- Job: carries a pair of swivel castors at one end of a 90 kg indoor robot.
- Datum: midway between the castor axes, on the plane of their heads; y points to the robot's outside.
- Castors: at x = ±85, y = 0, below the plane. Heads 44 mm across, M12 stems rising 25 mm. The wheels' axles trail 24 mm behind the swivel axes.
- Support: three posts, 16 mm across, tops on the same plane, for M8 bolts, at (±150, -36) and (0, 12).
- Battery: its end face stands at y = -37.5 for x within ±90, at the same height.
- At the front end, two 8 mm wide bumper ribs at x = ±14 end at y = 22.3 and must find an edge to push on.
- Load: 262 N upward on each castor when one pair carries everything the drive wheels don't.
- The one at the front is taken off whenever the battery is changed.
- 300 a year.

The load is bending over the middle post, so a flat plate will do: 6 mm S235, laser-cut and powder-coated, with no folds.

When the robot drives away from this end, both wheels trail outward, and their 262 N act at y = 24, 12 mm outside the middle post. Each outer post, 48 mm inside it, then pushes up with 262 x 12 / 48 = 65 N. The moment at the middle is 262 x 85 + 65 x 150 = 32 N m. There the plate is 59 mm wide less a 9 mm hole: 50 x 6² / 6 = 300 mm³, so 107 MPa against a yield of 235. The thickness also leaves 19 mm of stem for a lock nut.

The inner edge is straight at y = -37, 0.5 mm clear of the battery. The outer edge runs at y = 22, level with the castor heads' rims, and meets the bumper ribs after 0.3 mm. Tapered wings reach from the castor heads to 10 mm radius ears round the outer bolts. The stem holes are 13 mm. Both ends of the robot use the same piece, turned round.

The part in build123d (millimetres):

```python
"""Castor bridge. The battery lies between the inner edges of the two. With the nose on a block and the front one unbolted, it slides out forward."""

import math
from build123d import *

CASTOR_HEAD = 44  # swivel head diameter
CASTOR_STEM = 12  # diameter of the threaded stem and king pin
CASTOR_X = 85
BRIDGE_T, BRIDGE_BACK, BRIDGE_EAR, BRIDGE_BOLTS = 6, 37, 10, [(150, -36), (0, 12), (-150, -36)]  # from the line of its castors
CLEAR = {3: 3.4, 4: 4.5, 5: 5.5, 6: 6.6, 8: 9, 12: 13}
SIDES = (1, -1)


def sin(a):
    return math.sin(math.radians(a))


def cos(a):
    return math.cos(math.radians(a))


def heading(angle, length=1):
    return Vector(cos(angle), sin(angle)) * length


def taper(a, ra, b, rb):
    """Two circles and their tangents."""
    a, b = Vector(a), Vector(b)
    way = math.degrees(math.atan2((b - a).Y, (b - a).X))
    open_by = math.degrees(math.acos((ra - rb) / (b - a).length))
    with BuildSketch() as shape:
        with BuildLine():
            back = ThreePointArc(*[a + heading(way + t, ra) for t in (open_by, 180, -open_by)])
            front = ThreePointArc(*[b + heading(way + t, rb) for t in (open_by, 0, -open_by)])
            Line(back @ 0, front @ 0)
            Line(back @ 1, front @ 1)
        make_face()
    return shape.sketch


wings = [taper((s * CASTOR_X, 0), CASTOR_HEAD / 2, ear, BRIDGE_EAR) for s, ear in zip(SIDES, BRIDGE_BOLTS[::2])]
with BuildPart() as bridge:
    with BuildSketch():
        Polygon(*[(s * x, y) for s in SIDES for x, y in [(BRIDGE_BOLTS[0][0], -BRIDGE_BACK), (CASTOR_X, CASTOR_HEAD / 2)][::s]], align=None)
        add(wings)
        for spots, d in ((BRIDGE_BOLTS, CLEAR[8]), ([(s * CASTOR_X, 0) for s in SIDES], CLEAR[CASTOR_STEM])):
            with Locations(*spots):
                Circle(d / 2, mode=Mode.SUBTRACT)
    extrude(amount=BRIDGE_T)

result = bridge.part
```
